- Task: lead an 18 mm wire bundle from a robot's elbow axis, where it leaves the lower arm, into the elbow housing. The duct turns with the housing.
- Datum: the elbow axis and the housing's flat pad; h is height above the pad.
- Housing entry: a 62 mm hole, 228 mm from the axis. On the line to the axis the pad reaches 65 mm from the hole's centre, and across it 75 mm.
- Arm exit: a ring on the axis, 94 mm inside and 124 mm outside, with its top at h = 185. It turns 250° against the duct.
- Keep clear below h = 185: everything within 175 mm of the axis. Above h = 20, the arm's side also comes to 57 mm from the hole's centre line at one end of travel.
- One clamp, 30 × 42 × 33 mm with two M6 screws 26 mm apart, holds the bundle inside.
- Wires are laid in from outside. Oil mist, occasional knocks.
- 800 a year.

The bundle must go out, along and back in, over an arm that turns underneath. That makes a bridge: a channel above the arm and one tube down to the housing. A hollow shape like this suits sand casting round a single core, and A356 keeps it light.

The tube is 84 mm across with a 66 mm bore. It stays 186 mm from the elbow axis, 11 mm outside the swept zone, and 15 mm from the arm's side. The channel has 6 mm walls and is 42 mm deep inside, enough for the 33 mm clamp, which sits 140 mm from the axis.

The outer face has a mouth of 252 × 46 mm, so wires and clamp go in from outside; four M4 threads take a lid. Over the arm's ring a collar ends 4 mm above it, a narrow gap that does not rub. On their way to the clamp the wires bend and twist over the rim where the channel's floor meets the collar's 76 mm bore, and they bend down to the housing over the floor's rim at the tube's 66 mm bore. A sharp rim could cut their insulation at either place, so the core box rounds both to 3 mm.

The foot has ears for four M6 screws, spot-faced to 7 mm. Foot and lid face are milled.

CAD program (CadQuery, mm):

```python
"""Elbow duct. y lies on the elbow axis and x runs from it to the housing's hole. The pad is at y = -89 and outward is -y, so h = -89 - y."""

import math
import cadquery as cq


def polar(radius, angle, centre=(0, 0)):
    return centre[0] + radius * math.cos(math.radians(angle)), centre[1] + radius * math.sin(math.radians(angle))


CLEARANCE = 6.6  # for M6
DRAFT, STOCK = 1.2, 3
SLOPE = math.tan(math.radians(DRAFT))
DUCT_WALL = 6
ELBOW_DUCT_REACH = 228
ELBOW_DUCT_R = 42
WIRE_RIM = 3  # rounds the floor's two rims, which the wires bend over
CHANNEL, CHANNEL_INNER, CHANNEL_FACE = [(0, 0, 48), (ELBOW_DUCT_REACH, 0, 40)], -281, -335
DUCT_COLLAR = [(0, -277), (57, -278.5), (57, -296), (0, -298)]
DUCT_PAD_FACE, DUCT_FLANGE = -89, 9
ELBOW_DUCT_SCREWS = [(ELBOW_DUCT_REACH + x, z) for x, z in ((-16, -48), (16, -48), (16, 48), (-16, 48))]
LID_SCREWS = [(x, z) for x in (-27, 243) for z in (-20, 20)]
CHANNEL_CLAMP_SCREWS = [(140, -13), (140, 13)]
BACK_FACE_D, BACK_FACE_OFFSET = 40, 14.5  # spot faces behind the foot's ears


def across(level, x=0):
    """A workplane across the elbow axis: it looks outward, with x along x and y along z."""
    return cq.Workplane("XZ", origin=(x, level, 0))


def belt(circles, level, grow=0):
    """The outline of a belt that runs anticlockwise round circles."""
    normals = [
        math.degrees(math.atan2(b[1] - a[1], b[0] - a[0]) - math.acos((a[2] - b[2]) / math.dist(a[:2], b[:2])))
        for a, b in zip(circles, circles[1:] + circles[:1])
    ]
    path = across(level)
    for i, (u, v, r) in enumerate(circles):
        start, end = normals[i - 1], normals[i]
        first, middle, last = [polar(r + grow, start + (end - start) % 360 * share, (u, v)) for share in (0, 0.5, 1)]
        path = path.lineTo(*first) if i else path.moveTo(*first)
        path = path.threePointArc(middle, last)
    return path.close()


def lens(circles, y0, y1, edge=0):
    """A cheek between y0 and y1 whose two sides have draft from the parting z = 0."""
    high = max(abs(v) + r for _, v, r in circles) + 1
    lean = high * SLOPE
    cheek = belt(circles, y1 + 0.2).extrude(y1 - y0 + 1.2)
    if edge:
        cheek = cheek.faces(">Y").edges().fillet(edge)
    section = (
        cq.Workplane("YZ")
        .polyline([(y0, 0), (y0 + lean, -high), (y1 - lean, -high), (y1, 0), (y1 - lean, high), (y0 + lean, high)])
        .close()
        .extrude(max(abs(u) + r for u, _, r in circles) + 1, both=True)
    )
    return cheek.intersect(section)


def elbow_duct_skin():
    foot, end, corner = DUCT_PAD_FACE + STOCK, CHANNEL_FACE + 2, 30
    a, b, c, d = [(*spot, 9) for spot in ELBOW_DUCT_SCREWS]
    middle = (ELBOW_DUCT_REACH, 0, ELBOW_DUCT_R + 3)
    tube = (
        cq.Workplane("XY", origin=(ELBOW_DUCT_REACH, 0, 0))
        .moveTo(0, foot - 2)
        .lineTo(ELBOW_DUCT_R, foot - 2)
        .lineTo(ELBOW_DUCT_R, end + corner)
        .tangentArcPoint((ELBOW_DUCT_R - corner, end), relative=False)
        .lineTo(0, end)
        .close()
        .revolve(360, (0, 0, 0), (0, 1, 0))
    )
    collar = (
        cq.Workplane("XY")
        .polyline(DUCT_COLLAR)
        .close()
        .revolve(360, (0, 0, 0), (0, 1, 0))
        .faces("%CYLINDER")
        .edges("<Y")
        .fillet(6)
    )
    return (
        lens(CHANNEL, CHANNEL_FACE - STOCK, CHANNEL_INNER, 12)
        .union(tube)
        .union(collar)
        .union(lens([a, b, middle, c, d, middle], DUCT_PAD_FACE - DUCT_FLANGE, foot))
    )


def elbow_duct_room():
    bore, floor, roof = ELBOW_DUCT_R - DUCT_WALL - 3, CHANNEL_INNER - DUCT_WALL, CHANNEL_FACE + DUCT_WALL
    tube_top, collar_top = DUCT_PAD_FACE + STOCK + 1, DUCT_COLLAR[0][1] + 1
    channel = belt(CHANNEL, floor, -DUCT_WALL).extrude(floor - roof).faces(">Y").edges().fillet(7)
    tube = (
        across(tube_top, ELBOW_DUCT_REACH)
        .circle(bore)
        .extrude(tube_top - roof - 1)
        .rotate((ELBOW_DUCT_REACH, 0, 0), (ELBOW_DUCT_REACH, 1, 0), 180)  # turned so that its seam meets the flat of the floor
    )
    collar = across(collar_top).circle(bore + 5).extrude(collar_top - roof - 1)

    def is_rim(edge):
        p = edge.positionAt(0.5)
        return p.y < floor + 1 and (
            abs(math.hypot(p.x - ELBOW_DUCT_REACH, p.z) - bore) < 0.01 or abs(math.hypot(p.x, p.z) - bore - 5) < 0.01
        )

    room = channel.union(tube).union(collar).edges().filter(is_rim).fillet(WIRE_RIM)
    lid_mouth = across(roof, 108).rect(252, 46).extrude(DUCT_WALL + STOCK + 1).edges("|Y").fillet(12)
    return room.union(lid_mouth)


duct = elbow_duct_skin().cut(elbow_duct_room())

# Faces
foot_face = across(DUCT_PAD_FACE + STOCK + 2, ELBOW_DUCT_REACH).circle(68).extrude(STOCK + 2)
lid_face = belt(CHANNEL, CHANNEL_FACE, 6).extrude(STOCK + 1)
back_faces = (
    across(DUCT_PAD_FACE - DUCT_FLANGE + 2, ELBOW_DUCT_REACH)
    .pushPoints([(0, -48 - BACK_FACE_OFFSET), (0, 48 + BACK_FACE_OFFSET)])
    .slot2D(32 + BACK_FACE_D, BACK_FACE_D)
    .extrude(STOCK)
)

# Holes
foot_holes = across(DUCT_PAD_FACE + 0.5).pushPoints(ELBOW_DUCT_SCREWS).circle(CLEARANCE / 2).extrude(DUCT_FLANGE + 0.5)
clamp_holes = across(CHANNEL_INNER + 0.5).pushPoints(CHANNEL_CLAMP_SCREWS).circle(CLEARANCE / 2).extrude(DUCT_WALL + 2.5)
lid_holes = across(CHANNEL_FACE + DUCT_WALL + 3).pushPoints(LID_SCREWS).circle(4 / 2).extrude(DUCT_WALL + 3.5)

for tool in (foot_face, lid_face, back_faces, foot_holes, clamp_holes, lid_holes):
    duct = duct.cut(tool, clean=False)

result = duct
```
